We need 300 front pads a year for a small outdoor vehicle that may run into posts. The pad covers a steel backing plate, 39 mm wide, 42 mm high and 2 mm thick, with 2 mm corner radii, that sits flat against the nose wall and holds the pad there. Four M4 studs, 13 mm to each side of the plate's middle and 11 mm above and below it, stand 8 mm out of its back and go through the wall. Taken from the plate's middle, lamp housings begin 24 mm to each side, the deck's top is 26 mm above, and the wall folds away 29 mm below. The pad must spread a push of 800 N into the plate without letting the post touch steel, and must stand sun, ozone and rain for years.

EPDM suits sun, ozone and rain. The pad is pressed and cured directly onto the backing plate, which is first cleaned and coated with a bonding agent, as EPDM doesn't hold to steel by curing alone and the plate has no undercut to lock it. The mould has holes for the plate's studs. So nothing has to be glued later and no screw head shows at the face that gets hit.

It is 47.5 x 51 mm, which fits between the lamp housings and leaves at least 4 mm of rubber round the plate's edge. At 5 mm thick it has 3 mm in front of the steel. Under a post 20 mm wide, 800 N is 800 / (20 x 42) = 0.95 MPa on the plate. The grooves leave only 1.3 mm of each 2.7 mm at the face, so the ribs there carry 0.95 x 2.7 / 1.3 = 2.0 MPa. That squashes them markedly, but rubber bears it in a knock.

Sixteen horizontal grooves at a pitch of 2.7 mm let the face give before the full thickness is pressed. They are 1.2 mm deep, so 1.8 mm of rubber still covers the plate under each. The grooves taper from 1.4 mm at the mouth, and the outer sides have 1 degree of draft, so the pad leaves a mould that opens straight forward.

The part in CadQuery (millimetres):

```python
"""Bumper. The origin is the middle of the plate's back, on the wall; +Y is up and +Z points forward."""

import cadquery as cq

DRAFT = 1
BUMPER_W = 47.5
BUMPER_H = 51
BUMPER_T = 5
GROOVES, GROOVE_PITCH, GROOVE_W, GROOVE_DEEP, GROOVE_RISE = 16, 2.7, 1.4, 1.2, 1
BACKING_W, BACKING_H, BACKING_T = 39, 42, 2  # steel plate in the rubber

bumper = cq.Workplane("XY").rect(BUMPER_W, BUMPER_H).extrude(BUMPER_T, taper=DRAFT)

groove = (
    cq.Workplane("YZ")
    .polyline([(-GROOVE_W / 2, 0), (-GROOVE_W / 3, -GROOVE_DEEP), (GROOVE_W / 3, -GROOVE_DEEP), (GROOVE_W / 2, 0)])
    .close()
    .extrude(BUMPER_W, both=True)
)
for i in range(GROOVES):
    y = GROOVE_RISE + (i - (GROOVES - 1) / 2) * GROOVE_PITCH
    bumper = bumper.cut(groove.translate((0, y, BUMPER_T)))

backing = cq.Workplane("XY").rect(BACKING_W, BACKING_H).extrude(BACKING_T).edges("|Z").fillet(2)

result = bumper.cut(backing)
```
